A steel crossbar tube, 28.6 mm outside with a 25.6 mm bore, has to be bolted end-on to the flat side of a hollow frame, and this piece gives the bolt something to hold. The bolt is a 3/8-16 UNC, 50.8 mm long; it passes through 33.2 mm of washer and frame before it reaches the piece. It is tightened to 9 N·m, which pulls with 4.7 kN, and the piece must neither turn nor pull out. The tube stops 3 mm short of the frame. Another tube slides inside this one and closes to 15 mm from the frame's face, where a drain hole in the outer tube's underside also begins, so this piece may reach no further than 15 mm from that face. The finished bar is chrome plated and used in a damp garage. Quantity: 60,000 a year.

The piece is a stepped plug, 15 mm long. Its 3 mm rim fills the gap between tube and frame at the tube's full 28.6 mm diameter, so the bolt clamps solid steel against the frame. The rim is welded to the tube all round, which stops it turning or pulling out. Behind it a 25.2 mm spigot centres the plug in the bore with 0.4 mm of play, and a 1 mm chamfer leads it in.

The bolt reaches 17.6 mm past the frame, so it fills the whole thread. After the countersink that is about 14 mm, or one and a half bolt diameters. The countersink opens to 11 mm and guides the bolt in from the frame side.

Turning would cut a lot of steel to chips at 60,000 a year. I have the plug cold formed from C10C wire, pierced and tapped. The shape has no undercut, and the rim's front edge has a 0.5 mm radius. Plating comes after welding.

CAD program (FreeCAD, mm):

```python
"""Outer plug."""

import FreeCAD as App
import Part
from FreeCAD import Vector

OUTER = (28.6, 1.5)
PLUG_RIM, PLUG_R = 3, 0.5
PLUG_L, PLUG_PLAY, PLUG_LEAD, PLUG_SINK = 15, 0.4, 1, 11
BOLT_D = 9.525


def end_plug(d, wall):
    """The rim is flush with its tube and bears on the frame; the bore is tapped 3/8-16 UNC."""
    rim = Part.makeCylinder(d / 2, PLUG_RIM)
    rim = rim.makeFillet(PLUG_R, [e for e in rim.Edges if e.BoundBox.ZMax < PLUG_R])

    plug = Part.makeCylinder(
        (d - 2 * wall - PLUG_PLAY) / 2, PLUG_L - PLUG_RIM, Vector(0, 0, PLUG_RIM)
    )
    plug = plug.makeChamfer(
        PLUG_LEAD, [e for e in plug.Edges if e.BoundBox.ZMin > PLUG_L - PLUG_LEAD]
    )

    bore = Part.makeCylinder(BOLT_D / 2, PLUG_L)
    sink = Part.makeCone(PLUG_SINK / 2, 0, PLUG_SINK / 2)
    return rim.fuse(plug).cut(bore).cut(sink).removeSplitter()


result = end_plug(*OUTER)
Part.show(result)
```
